Please design the skin for one side of a tilting rotor nacelle, including half of the small stub wing on its outboard side. It must come off for service; 24 a year.

Datum: the nacelle's axis where it crosses the tilt axis. z points to the rotor, x outboard, y out of this half.

- The opposite half meets it at y = 0.
- A 34 mm spindle with a 41 mm seal enters from inboard along x. The wing's end face is at x = -81.
- A 140 mm motor turns from z = 174 upward. A spinning cover of 152 mm diameter starts at z = 188.
- Two padded posts with M4 threads stand at x = 0, z = 105 and -5.
- Ribs that take 2.9 mm screws lie at z = -420, -245, -70 and 70.
- Cooling air enters at the tail.

Stay within x = 220 and z = -520. Air pressure reaches 0.75 kPa, outdoors and dry.

A light, double-curved shell at 24 a year suits vacuum forming: one core makes them all, and ABS takes paint. Splitting at y = 0 lets the half draw straight off in y.

The wall is 0.8 mm. That is thin for 0.75 kPa over such a length, so the skin relies on the ribs. It has six 3.2 mm holes for their screws and two 4.5 mm holes over the posts.

The body is 78 mm in radius from z = -5 to 105 and 76 at the rotor end, which leaves about 5 mm round the motor. It stops at z = 183, 5 mm short of the spinning cover. The tail is left open at z = -495 for the air.

The stub wing reaches 197 mm outboard and runs into the body through a 20 mm blend. Inboard, a half collar of 24 mm radius surrounds the spindle and its seal. It ends at x = -79, clear of the wing.

The model, in build123d:

```python
"""Nacelle half."""

import functools
import math
from bisect import bisect
from build123d import *

BOND = 0.1
NACELLE_R = 78
NACELLE_WALL = 0.8
NACELLE = [(-495, 13, 20), (-440, 22, 15), (-340, 38, 9), (-230, 55, 5), (-110, 71, 1), (-5, NACELLE_R, 0), (105, NACELLE_R, 0), (183, 76, 0)]  # z, radius, shift
STUB_WING = [(-495, 140, 5), (-460, 166, 8), (-400, 178, 12), (-230, 189, 22), (-90, 196, 28), (20, 197, 30), (80, 192, 26), (115, 178, 17), (135, 140, 0)]  # z, reach, half thickness
STUB_BLEND, CUFF_R = 20, 24
NACELLE_RIB_Z = (-420, -245, -70)
STUB_RIB_Z = 70
STUB_SCREW_X = 120
SEAM_SCREW_ANGLE = 145
POST_Z = (105, -5)
BASE = (Align.CENTER, Align.CENTER, Align.MIN)
X = Vector(1, 0, 0)


def polar(r, angle):
    return r * math.cos(math.radians(angle)), r * math.sin(math.radians(angle))


def bolt_circle(d, count, start=0):
    return [polar(d / 2, start + 360 * k / count) for k in range(count)]


def spaced(a, b, count):
    return [a + (b - a) * k / (count - 1) for k in range(count)]


def faired(rows, t):
    """The other columns at t, on smooth curves through the rows that never overshoot them."""
    k = min(max(bisect([r[0] for r in rows], t) - 1, 0), len(rows) - 2)
    steps = [b[0] - a[0] for a, b in zip(rows, rows[1:])]
    h, f, values = steps[k], (t - rows[k][0]) / steps[k], []
    for i in range(1, len(rows[0])):
        rates = [(b[i] - a[i]) / d for a, b, d in zip(rows, rows[1:], steps)]
        inner = [3 * (c + d) / ((c + 2 * d) / p + (2 * c + d) / q) if p * q > 0 else 0 for p, q, c, d in zip(rates, rates[1:], steps, steps[1:])]
        p, q = [rates[0], *inner, rates[-1]][k:k + 2]
        values.append((1 + 2 * f) * (1 - f) ** 2 * rows[k][i] + f * (1 - f) ** 2 * h * p + f * f * (3 - 2 * f) * rows[k + 1][i] + f * f * (f - 1) * h * q)
    return values


def inside(sizes, t, wall):
    """What is left of sizes(t) behind a wall that is measured square to the surface."""
    reached = [[v - across for v in sizes(t + along)] for across, along in (polar(wall, a) for a in range(-90, 91, 5 if wall else 180))]
    return [min(column) for column in zip(*reached)]


def arch(points):
    """A face under a smooth curve, closed by a straight line."""
    return Face(Wire([Edge.make_spline([Vector(p) for p in points], parameters=list(range(len(points)))), Edge.make_line(points[-1], points[0])]))


def hoop(points):
    """A face inside a smooth closed curve."""
    return Face(Wire([Edge.make_spline([Vector(p) for p in points], periodic=True, parameters=list(range(len(points) + 1)))]))


def block(xs, ys, zs, mode=Mode.ADD):
    with Locations((min(xs), min(ys), min(zs))):
        Box(*(abs(b - a) for a, b in (xs, ys, zs)), align=Align.MIN, mode=mode)


def boss(d, zs, places=((0, 0),), plane=Plane.XY, mode=Mode.ADD):
    with Locations(*[plane.location * Pos(x, y, min(zs)) for x, y in places]):
        Cylinder(d / 2, abs(zs[1] - zs[0]), align=BASE, mode=mode)


def bore(d, zs, places=((0, 0),), plane=Plane.XY):
    boss(d, zs, places, plane, Mode.SUBTRACT)


STUB_NOSE = STUB_WING[-1][0]
STUB_BY_ROOT = [(math.sqrt(STUB_NOSE - z), reach, half) for z, reach, half in STUB_WING[::-1]]


@functools.cache
def nacelle_body(wall=0):
    """The nacelle with its stub wing and the cuff round the spindle; it runs past both ends."""
    low, high = NACELLE[0][0] - 8 - wall, NACELLE[-1][0] + 8 + wall
    rings, slices = [], []
    for z in spaced(low, high, 19):
        (r,) = inside(lambda t: faired(NACELLE, t)[:1], z, wall)
        rings.append(hoop([(faired(NACELLE, z)[1] + x, y, z) for x, y in bolt_circle(2 * r, 20)]))
    for angle in spaced(1.4, 150, 29):
        z = STUB_NOSE - wall - (STUB_NOSE - wall - low) * (1 - polar(1, angle)[0]) / (1 - polar(1, 150)[0])
        reach, half = inside(lambda t: faired(STUB_BY_ROOT, math.sqrt(max(STUB_NOSE - t, 0))), z, wall)
        taper = 0.2 * (1 + min(wall / half, 0.5))
        side = [(20 + (reach - 2 * half - 20) * f, half * (1 - taper * f * f)) for f in (0, 0.35, 0.65, 0.87)]
        side += [(reach - 2 * half + 2 * c, (1 - taper) * s) for c, s in (polar(half, a) for a in (80, 55, 34, 16))]
        slices.append(arch([(x, y, z) for x, y in side] + [(reach, 0, z)] + [(x, -y, z) for x, y in side[::-1]]))
    with BuildPart() as body:
        loft(rings)
        loft(slices)
        fillet([e for e in body.edges(Select.NEW) if e.length > (high - low) / 2], STUB_BLEND + wall)
        boss(2 * (CUFF_R - wall), (-NACELLE_R - 10 - wall, -NACELLE_R / 2), plane=Plane.YZ)
    return body.part


def stub_sizes(z):
    return faired(STUB_BY_ROOT, math.sqrt(STUB_NOSE - z))


def on_nacelle(angle, z):
    r, shift = faired(NACELLE, z)
    return Vector(*polar(r, angle), z) + X * shift


def on_stub(x, z):
    reach, half = stub_sizes(z)
    return Vector(x, half * (1 - 0.2 * ((x - 20) / (reach - 2 * half - 20)) ** 2), z)


def seam_seats(ribs, way=1):
    """Where the screws into those ribs meet a half's skin; Z points out of it."""
    seats = []
    for surface, at, z in [(on_stub, STUB_SCREW_X, z) for z in ribs] + [(on_nacelle, SEAM_SCREW_ANGLE, z) for z in ribs if z in NACELLE_RIB_Z[1:]]:
        point, out = surface(at, z), (surface(at + 1, z) - surface(at - 1, z)).cross(surface(at, z + 1) - surface(at, z - 1))
        point, out = (Vector(v.X, way * v.Y, v.Z) for v in (point, out * out.Y))
        seats.append(Plane(point, z_dir=out))
    return seats


@functools.cache
def make_nacelle_half():
    with BuildPart() as half:
        add(nacelle_body())
        add(nacelle_body(NACELLE_WALL), mode=Mode.SUBTRACT)
        block((-NACELLE_R - 1, 300), (BOND, 100), (NACELLE[0][0], NACELLE[-1][0]), Mode.INTERSECT)  # the open tail lets the cooling air in
        bore(4.5, (0, 100), [(z, 0) for z in POST_Z], Plane.ZX)
        for seat in seam_seats((*NACELLE_RIB_Z, STUB_RIB_Z)):
            bore(3.2, (-3, 2), plane=seat)
    return half.part


result = make_nacelle_half()
```
